If our gantry's carriage overruns, each end of it must meet a polyurethane buffer squarely. The buffer's face is 50 mm across. The carriage, however, offers only the edge of an aluminium plate 20 mm thick, and that would cut into it. Design what goes between.

Datum is the point on that edge opposite the buffer's middle. The edge has two M6 threads, 8 mm above and 8 mm below it. The beam's face is 50 mm in front of the datum and carries switch flags 10 mm thick, which you must pass.

At full speed the carriage brings 73 J, which I estimate as a peak of 6 kN on the buffer. Nothing hard may stick out toward the buffer. One at each end, 120 a year.

A flat plate spreads the blow. It is 56 mm square, so it covers the buffer's 50 mm face with 3 mm to spare all round. Toward the beam it reaches 28 mm, and the flags begin at 40 mm.

The plate overhangs the 20 mm edge on both sides. Under 6 kN, each overhanging part of the buffer's face presses with about 1.5 kN, roughly 6 mm beyond the edge. In 8 mm of S235 that gives 9,400 / (56 x 8² / 6) = 16 MPa, so the plate stays flat.

Two M6 countersunk screws hold it, with their heads flush so that they can't mark the buffer. At 16 mm spacing, the 13.4 mm countersinks just stay apart.

It is laser-cut, then drilled and countersunk in a jig, and zinc plated.

The part in build123d (millimetres):

```python
"""Striker. It meets the whole face of a buffer. Its origin is the datum; z points toward the buffer, and y is vertical."""

import math
from build123d import *

RIGHT = (1, 0, 0)
BACK = (0, 1, 0)
DOWN = (0, 0, -1)
UP = (0, 0, 1)
CLEAR = {3: 3.4, 4: 4.5, 5: 5.5, 6: 6.6, 8: 9, 10: 11, 12: 13.5}
SUNK_HEAD = 2.24  # ISO 10642: head diameter over thread diameter
X_BUFFER = 50
STRIKER_T, STRIKER_SCREWS = 8, [(0, -8), (0, 8)]
HOLES = []  # the machined holes of the pieces built so far


def at(point, z=UP, x=None):
    """A place whose own z and x axes point these ways."""
    return Plane(origin=point, z_dir=z, x_dir=x or (BACK if abs(Vector(z).X) > 0.9 else RIGHT)).location


def on(z, points):
    return [(x, y, z) for x, y in points]


def boss(points, d, height, way=UP, mode=Mode.ADD):
    with Locations(*[at(p, way) for p in points]):
        Cylinder(d / 2, height, align=(Align.CENTER, Align.CENTER, Align.MIN), mode=mode)


def pierce(points, d, depth, way=DOWN):
    boss(points, d, depth, way, Mode.SUBTRACT)


def outline(points, plane=Plane.XY):
    """A polygon; a third number is the radius of that corner."""
    turn = sum(a[0] * b[1] - b[0] * a[1] for a, b in zip(points, points[1:] + points[:1]))
    with BuildSketch(plane) as shape:
        Polygon(*[p[:2] for p in (points if turn > 0 else points[::-1])], align=None)
        for r in sorted({p[2] for p in points if len(p) > 2}):
            fillet([v for v in shape.vertices() if any(len(p) > 2 and p[2] == r and math.dist(p[:2], (v.X, v.Y)) < 0.001 for p in points)], r)
    return shape.sketch


def rounded(x, y, r, z=0):
    (x0, x1), (y0, y1) = [s if isinstance(s, tuple) else (-s / 2, s / 2) for s in (x, y)]
    return outline([(x0, y0, r), (x1, y0, r), (x1, y1, r), (x0, y1, r)], Plane.XY.offset(z))


def drill(points, d, depth, way=DOWN, blind=False, counterbore=None, countersink=None, **finish):
    pierce(points, d, depth, way)
    with Locations(*[at(p, way) for p in points]):
        if counterbore:
            Cylinder(counterbore[0] / 2, counterbore[1], align=(Align.CENTER, Align.CENTER, Align.MIN), mode=Mode.SUBTRACT)
        if countersink:
            Cone(countersink / 2, d / 2, (countersink - d) / 2, align=(Align.CENTER, Align.CENTER, Align.MIN), mode=Mode.SUBTRACT)
    HOLES.extend(dict(at=tuple(p), along=way, d=d, depth=depth, blind=blind, counterbore=counterbore, countersink=countersink, **finish) for p in points)


def sunk(size):
    return round(SUNK_HEAD * size, 2)


with BuildPart() as striker:
    extrude(rounded(X_BUFFER + 6, X_BUFFER + 6, 6), amount=STRIKER_T)
    drill(on(STRIKER_T, STRIKER_SCREWS), CLEAR[6], STRIKER_T, countersink=sunk(6))

result = striker.part
```
